The bare edge of a silicon wafer must be insulated for 1200 V, and the wafer held central with the metal disc on each of its faces so that the three can be handled as one. With the wafer's lower face at zero, the wafer is 0.4 mm thick and widens from 22.6 mm below to 24 mm above; the discs are 22 mm across and 1.4 mm thick, a 23 mm foil on a pedestal as wide and 2 mm high touches the lower one at -1.4 mm, a 22 mm copper head 3 mm thick touches the upper one at 1.8 mm, and a sleeve of 26.3 mm bore surrounds the group. Temperatures range from -40 to 150 °C, the discs' outer faces must stay clean for contact, and production is 20,000 a year.

Silicone stays soft over the whole range, bonds to silicon and metal, and can be moulded at low pressure round a brittle wafer. The mould shuts on the discs, so it never touches silicon.

The ring is 26.1 mm across, which puts 1.05 mm of rubber outside the wafer's widest edge and leaves play in the sleeve. Next to the discs its web stops 0.2 mm below their outer faces, so no rubber gets into the clamped joint.

Further out, from 24 mm diameter, a rim stands 0.6 mm beyond each disc face. It clears the 23 mm foil and lengthens the surface path from disc to disc to about 10 mm.

CAD program (FreeCAD, mm):

```python
"""Edge coating. Wraps the wafer's edge and bonds to both discs; its rim lengthens the creepage and centres the three."""

import FreeCAD as App
import Part
from FreeCAD import Vector

PLAY = 0.2  # across, round the loose pieces of the stack
WAFER_D, WAFER_T, WAFER_BEVEL = 24, 0.4, 0.7  # narrow N face below, wide P face above
CONTACT_D, DISC_T = 22, 1.4  # a molybdenum disc on each face of the wafer, and the copper head above
COAT_RECESS, COAT_RIM = 0.2, 0.6  # the rubber's web lies under the discs' faces, its rim stands over them
TUBE_BORE = 28.5
LOCATOR_WALL = 1
LOCATOR_D = TUBE_BORE - PLAY
LOCATOR_BORE = LOCATOR_D - 2 * LOCATOR_WALL
COAT_D = LOCATOR_BORE - PLAY


def make_wafer():
    """The cathode is the narrow face on z = 0."""
    return Part.makeCone(WAFER_D / 2 - WAFER_BEVEL, WAFER_D / 2, WAFER_T)


wafer, cell = make_wafer(), WAFER_T + 2 * DISC_T
height = cell + 2 * COAT_RIM
bottom = Vector(0, 0, -DISC_T - COAT_RIM)
web_top = Vector(0, 0, WAFER_T + DISC_T - COAT_RECESS)
recess = COAT_RECESS + COAT_RIM

coating = Part.makeCylinder(COAT_D / 2, height, bottom)
coating = coating.cut(Part.makeCylinder(CONTACT_D / 2, height, bottom))
for base in (bottom, web_top):
    coating = coating.cut(Part.makeCylinder(WAFER_D / 2, recess, base))
coating = coating.cut(wafer)

result = coating
Part.show(result)
```
